An open handlebar tube can cut a rider who falls on it. Close it. The tube is 22.2 mm outside and 17.4 mm inside, cut square. A rubber grip ends flush with the tube and is about 30 mm across there. The plug goes in by hand or with a light mallet, with no tools or glue, and must stay put when the bicycle is leaned on a wall or dropped. Nothing limits its depth inside the tube. It sees rain and sun. Two go on each bicycle, so 40,000 a year.

It has to be soft outside and grip inside, so one TPE moulding does both. The head is 28 mm across and 3 mm thick with a 2 mm rounded rim. It covers the whole tube end and stays just inside the grip's edge.

The 14 mm stem carries three barbs, 18.2 mm across. Each is squeezed 0.4 mm per side in the 17.4 mm bore. They slope toward the tip, so they slide in and resist being pulled out. Between barbs the stem is 17.2 mm and runs free.

The stem is hollow, with walls of a little over 2 mm. It can flex as the barbs enter, and the thickness stays close to the head's, which limits sink marks.

CAD program (FreeCAD, mm):

```python
"""Bar plug."""

import FreeCAD as App
import Part
from FreeCAD import Vector

BAR = (22.2, 2.4)
PLUG_D = 28


def turned(profile):
    """A round piece about z from its half section: radius, z."""
    points = [Vector(x, 0, z) for x, z in profile]
    face = Part.Face(Part.makePolygon(points + points[:1]))
    return face.revolve(Vector(0, 0, 0), Vector(0, 0, 1), 360)


def barbed(r, long, count):
    """The outside of a soft plug for a bore of radius r, from its tip up to z = 0."""
    pitch = long / count
    return [p for k in range(count) for p in ((r - 0.1, k * pitch - long), (r + 0.4, (k + 0.7) * pitch - long))] + [(r - 0.1, 0)]


r = BAR[0] / 2 - BAR[1]
plug = turned([(0, 0.5), (r - 2.5, 0.5), (r - 2.3, -14), *barbed(r, 14, 3), (PLUG_D / 2, 0), (PLUG_D / 2, 3), (5, 3.5), (4.5, 2.5), (0, 2.5)])
rim = [e for e in plug.Edges if all(abs(v.Z - 3) < 0.01 for v in e.Vertexes)]
result = plug.makeFillet(2, rim)
Part.show(result)
```
